The chassis of a toy quadcopter carries everything else. Origin midway between the rotors, z up from the floor, +y aft, mm.

- Arms: four 3 mm square tubes at 45 degrees, axes at z = 29, inner ends at radius 25.3. A plug 3.2 x 1.35 on leads goes in ahead of each.
- A hard landing lifts one arm with 5.9 N at radius 128.
- Circuit board 32 x 37, underside z = 26.3, 1.4 x 4 screws at (0, ±15.5); its lamp at (-14.5, 4) shines down.
- Foam pads 7 x 7: two under the board at (±6, 0), one between hull and battery at (0, 0).
- Battery cradle under plane z = 22, 28.6 wide between its ears, 1.4 x 5 screws at (±19.1, ±19.1); the battery slides in from aft, along the hull's underside.
- Cover on plane z = 31.5; 1.4 mm screws at (±13, -42), where the cover's seats end at z = 35.5, and at (±23, -2), tips at z = 28.
- Side fairings: 2 mm pegs at (±26.2, -15) and (±30.2, 6).
- A connector 10.2 x 5.2 passes the floor at (14.6, -7).
- 100,000 a year.

Many bosses and sockets in one light piece call for injection-moulded ABS. The hull is a tub with 1 mm walls, about 1.4 mm at the sides of the board, from z = 22 up to a 1 mm flange at 31.5 that carries cover and fairings. Its bosses stand along the mould's draw.

The arm sockets lie across the draw, so each needs a slide. They are 3.08 mm square, to leave room for glue, and 13.7 mm deep. The landing gives 5.9 × (128 − 32) = 566 N mm at the socket's middle, so the tube presses with about 6 × 566 / (3 × 13.7²) = 6 MPa at its ends. The plastic above the tube is just under 1 mm thick, and is the place to watch in drop tests.

A groove in each side of the socket, 4.6 mm across both and 1.9 high, lets the plug through first. The floor has a 5.8 × 11 mm way for the connector, a 3 mm window for the lamp and four cooling slots.

CAD program (CadQuery, mm):

```python
"""Hull."""

import math
import cadquery as cq

ROTOR_XY = 78  # the rotors stand on a square of 156
ARM = ROTOR_XY * math.sqrt(2)
WALL, COVER_WALL = 1.0, 1.1
DRAFT, LEAST_DRAFT = 1.0, 0.6
LEAD_IN = 0.3
BOOM_PLAY = 0.08
SCREW_D = 1.4
BOARD_SCREW_L = 4
NOSE_SCREW_L = 5
DECK_SCREW_L = 7
CRADLE_SCREW_L = 5
PILOT_D = 1.1
BOSS_D = 3.4
PEG_HOLE_D = 2.3
BOOM_W, BOOM_L, BOOM_Z = 3, 64, 29  # both ends are bonded into sockets
BOOM_TIP_X = -21
PLUG_WAY = (4.6, 1.9)  # a motor's plug passes the hull's socket, along a groove in each side
BOOM_ROOT_R = ARM + BOOM_TIP_X - BOOM_L
SOCKET_W = BOOM_W + 2 * WALL
SOCKET_BOTTOM, SOCKET_TOP = BOOM_Z - SOCKET_W / 2, BOOM_Z + SOCKET_W / 2
HULL_TOP, HULL_FLOOR = SOCKET_TOP, 22
HULL = [(-62.5, 8.2, 7.2, 29.3), (-52.5, 13, 9.5, 26), (-35, 17.5, 15.5, HULL_FLOOR), (-22, 13.5, 13, HULL_FLOOR),
        (-16.5, 19, 18.5, HULL_FLOOR), (16.5, 19, 18.5, HULL_FLOOR), (22, 13.5, 13, HULL_FLOOR)]
FLANGE = [(16.5, -34), (19, -33), (21.5, -37.5), (24.5, -30), (27, -25), (34, 17), (30, 21), (20, 24.5), (4, 26)]
BARB_X, BARB_Y, BARB_Z = 21.5, (-36, -22), 27
HULL_MOUTH_R, HULL_SOCKET_W = 39, PLUG_WAY[0] + 2 * COVER_WALL  # a boom's socket
VENTS, VENT_W, VENT_L, VENT_Y = 4, 1.5, 8, -28
NOSE_SCREW, NOSE_SCREW_Z = (13, -42), 36.5
DECK_SCREW, DECK_SCREW_Z = (23, -2), 35
FAIRING_PEGS = [(26.2, -15), (30.2, 6)]
BOARD_T = 1
BOARD_Z = 26.3
BOARD_TOP = BOARD_Z + BOARD_T
BOARD_SCREWS = [(0, -15.5), (0, 15.5)]
PAD_STEP, PAD_STEP_H = (22, 10), 1  # the hull's floor rises under the board's foam pads
LAMP, LAMP_WINDOW_X, LAMP_WINDOW_D = (-14.5, 4), -15.8, 3  # the status lamp, under the board, shines down through the hull
BAY_W = 26
BAY_FLARE = (0.6, 2.5)
CRADLE_SCREW_R = 27
JACK = (10.2, 10.5, 5.2)
JACK_WAY = (JACK[2] + 0.6, JACK[0] + 0.8, 14.6, -7)  # width, length, x and y of the socket's way through the hull


def tan(degrees):
    return math.tan(math.radians(degrees))


def both_sides(half):
    """A closed outline from its right half, which is listed anticlockwise."""
    return [*half, *[(-x, y) for x, y in reversed(half)]]


def pair(point):
    return [point, (-point[0], point[1])]


def inset(corners, by):
    """An anticlockwise outline with each side moved inward."""
    moved = []
    for before, here, after in zip([corners[-1], *corners], corners, [*corners[1:], corners[0]]):
        a, b = [cq.Vector(p[1] - q[1], q[0] - p[0]).normalized() for p, q in ((before, here), (here, after))]
        point = cq.Vector(*here) + (a + b) * (by / (1 + a.dot(b)))
        moved.append((point.x, point.y))
    return moved


def skin(sections):
    """A loft through closed outlines in space."""
    return cq.Solid.makeLoft([cq.Wire.makePolygon([cq.Vector(*p) for p in corners], close=True) for corners in sections], True)


def block(foot, z0, top, z1):
    """A drafted block from one outline in plan to another."""
    return skin([[(x, y, z) for x, y in outline] for outline, z in ((foot, z0), (top, z1))])


def slab(x0, x1, y0, y1, z0, z1, draft=DRAFT):
    """An oblong that tapers from z0 toward z1."""
    outline = [(x0, y0), (x1, y0), (x1, y1), (x0, y1)]
    return block(outline, z0, inset(outline, abs(z1 - z0) * tan(draft)), z1)


def arch(y, half, base, wall=0.0):
    """A symmetric section at y that stands on base. With a wall it is the room inside, open toward the base."""
    way = 1 if half[-1][1] > base else -1
    outline = both_sides([(x, (z - base) * way) for x, z in half])
    room = inset(outline, wall)
    for k in (0, -1):
        room[k] = (room[k][0], -wall)
    return [(x, y, base + h * way) for x, h in room]


def between(rows, y):
    """The row at y, on the straight line between its neighbours."""
    a, b = next((a, b) for a, b in zip(rows, rows[1:]) if y <= b[0])
    return tuple(p + (q - p) * (y - a[0]) / (b[0] - a[0]) for p, q in zip(a, b))


def shortened(rows, front, rear):
    """The same rows with both ends drawn in."""
    y0, y1 = rows[0][0] + front, rows[-1][0] - rear
    return [between(rows, y0), *[row for row in rows if y0 < row[0] < y1], between(rows, y1)]


def post(d, z0, z1, draft=DRAFT):
    """A round boss or pin, d across at z0, that tapers toward z1."""
    way = 1 if z1 > z0 else -1
    return cq.Solid.makeCone(d / 2, d / 2 - abs(z1 - z0) * tan(draft), abs(z1 - z0), cq.Vector(0, 0, z0), cq.Vector(0, 0, way))


def way_along(sizes):
    """A passage along x at the booms' height, through (x, width, height)."""
    return skin([[(x, s * w / 2, BOOM_Z + t * h / 2) for s, t in ((-1, -1), (1, -1), (1, 1), (-1, 1))] for x, w, h in sizes])


def square_way(sizes):
    """A square passage, from (x, width) to (x, width)."""
    return way_along([(x, w, w) for x, w in sizes])


def boom_seat(floor, mouth):
    """The socket for a boom, with its lead-in."""
    way = math.copysign(1, mouth - floor)
    return square_way([(floor, BOOM_W + BOOM_PLAY), (mouth - way * LEAD_IN, BOOM_W + BOOM_PLAY), (mouth, BOOM_W + BOOM_PLAY + LEAD_IN)])


def hull_body(wall=0.0):
    sections = [arch(y, [(rim, HULL_TOP), (bottom, z)], HULL_TOP, wall) for y, rim, bottom, z in shortened(HULL, wall, wall)]
    if wall:  # the four corner walls face the booms
        sections = [[(x - math.copysign(0.4 * wall, x) * (16 < abs(y) < 23), y, z) for x, y, z in section] for section in sections]
    sections[-1] = [(x, y - (HULL_TOP - z) * tan(2 * DRAFT), z) for x, y, z in sections[-1]]
    return skin(sections)


def pad_step(wall=0.0):
    x, y = [size / 2 - COVER_WALL + wall for size in PAD_STEP]
    return slab(-x, x, -y, y, HULL_FLOOR, HULL_FLOOR + PAD_STEP_H + wall, 3 * DRAFT)


def at(points, solid):
    """Copies of a solid at points in plan."""
    return cq.Workplane("XY").pushPoints(points).eachpoint(lambda loc: solid.moved(loc), True)


def at_booms(solid, r=0):
    """Copies of a solid, one turned toward each boom."""
    return cq.Workplane("XY").polarArray(r, 45, 360, 4).eachpoint(lambda loc: solid.moved(loc), True)


under = HULL_TOP - WALL
keel = [(BARB_Y[0], under, 0.6), (BARB_Y[0] + 3, BARB_Z, 0.5), (BARB_Y[1] - 0.1, BARB_Z, 0.5), (BARB_Y[1], under, 0.6)]
flange = cq.Workplane("XY", origin=(0, 0, under)).polyline(both_sides(FLANGE)).close().extrude(WALL)
hull = (
    cq.Workplane(obj=hull_body())
    .union(flange)
    # keels under the flange's two points
    .union(at(pair((BARB_X, 0)), skin([[(side * half, y, z) for y, z, half in keel] for side in (-1, 1)])))
    # four boom sockets, each over a boss for the cradle
    .union(at_booms(slab(BOOM_ROOT_R - 2, HULL_MOUTH_R, -HULL_SOCKET_W / 2, HULL_SOCKET_W / 2, SOCKET_TOP, SOCKET_BOTTOM - 0.1, LEAST_DRAFT)))
    .union(at_booms(slab(BOOM_ROOT_R - 1, CRADLE_SCREW_R, -WALL, WALL, SOCKET_BOTTOM, HULL_FLOOR)))
    .union(at_booms(post(BOSS_D + 0.4, SOCKET_BOTTOM, HULL_FLOOR), CRADLE_SCREW_R))
    .cut(at_booms(post(SCREW_D + 0.2, HULL_FLOOR, HULL_FLOOR + LEAD_IN, 40), CRADLE_SCREW_R))
    .cut(at_booms(post(PILOT_D + 0.05, HULL_FLOOR, HULL_FLOOR - COVER_WALL + CRADLE_SCREW_L + 0.6, LEAST_DRAFT), CRADLE_SCREW_R))
    .cut(hull_body(WALL))
    .cut(at_booms(boom_seat(BOOM_ROOT_R, HULL_MOUTH_R)))
    .cut(at_booms(way_along([(BOOM_ROOT_R - 3, *PLUG_WAY), (HULL_MOUTH_R, *PLUG_WAY)])))
    .union(pad_step(COVER_WALL))
    .cut(pad_step())
)

# bosses for the board, the nose and the deck
hull = (
    hull
    .union(at(BOARD_SCREWS, post(BOSS_D, HULL_FLOOR + WALL, BOARD_Z)))
    .cut(at(BOARD_SCREWS, post(PILOT_D + 0.05, BOARD_Z, BOARD_TOP - BOARD_SCREW_L - 0.5, LEAST_DRAFT)))
)
above = cq.Workplane("XY", origin=(0, 0, HULL_TOP)).box(80, 140, 10, centered=(True, True, False))
for point in pair(NOSE_SCREW):
    boss = at([point], post(BOSS_D + 0.1, HULL_FLOOR, NOSE_SCREW_Z - WALL, LEAST_DRAFT))
    hull = hull.union(boss.intersect(hull_body(WALL / 2)).add(boss.intersect(above)))
hull = (
    hull
    .cut(at(pair(NOSE_SCREW), post(PILOT_D + 0.05, NOSE_SCREW_Z - WALL, NOSE_SCREW_Z - NOSE_SCREW_L - 1, LEAST_DRAFT)))
    .union(at(pair(DECK_SCREW), post(BOSS_D, under, DECK_SCREW_Z - DECK_SCREW_L - 0.5)))
    .cut(at(pair(DECK_SCREW), post(PILOT_D + 0.05, HULL_TOP, DECK_SCREW_Z - DECK_SCREW_L - 0.5, LEAST_DRAFT)))
)

# holes for the fairings' pegs
hull = (
    hull.copyWorkplane(cq.Workplane("XY", origin=(0, 0, HULL_TOP)))
    .pushPoints([point for peg in FAIRING_PEGS for point in pair(peg)])
    .cskHole(PEG_HOLE_D, PEG_HOLE_D + 0.4, 82, depth=WALL)
)

# a way that passes the battery socket, the lamp's window and cooling slots
jack_way = (
    cq.Workplane("XY", origin=(*JACK_WAY[2:], HULL_FLOOR))
    .box(*JACK_WAY[:2], WALL, centered=(True, True, False))
    .edges("|Z").fillet(0.6)
)
lamp_window = cq.Workplane("XY", origin=(LAMP_WINDOW_X, LAMP[1], HULL_FLOOR)).circle(LAMP_WINDOW_D / 2).extrude(WALL)
vents = (
    cq.Workplane("XY", origin=(0, VENT_Y, HULL_FLOOR))
    .rarray(2 * VENT_W, 1, VENTS, 1)
    .slot2D(VENT_L, VENT_W, 90)
    .extrude(WALL)
)
hull = hull.cut(jack_way).cut(lamp_window).cut(vents)

# a lead-in for the cell
flare = (
    cq.Workplane("YZ", origin=(0, HULL[-1][0], HULL_FLOOR))
    .polyline([(0, 0), (0, BAY_FLARE[0]), (-2 * BAY_FLARE[0], 0)])
    .close()
    .extrude(BAY_W / 2 + BAY_FLARE[0], both=True)
)
result = hull.cut(flare)
```
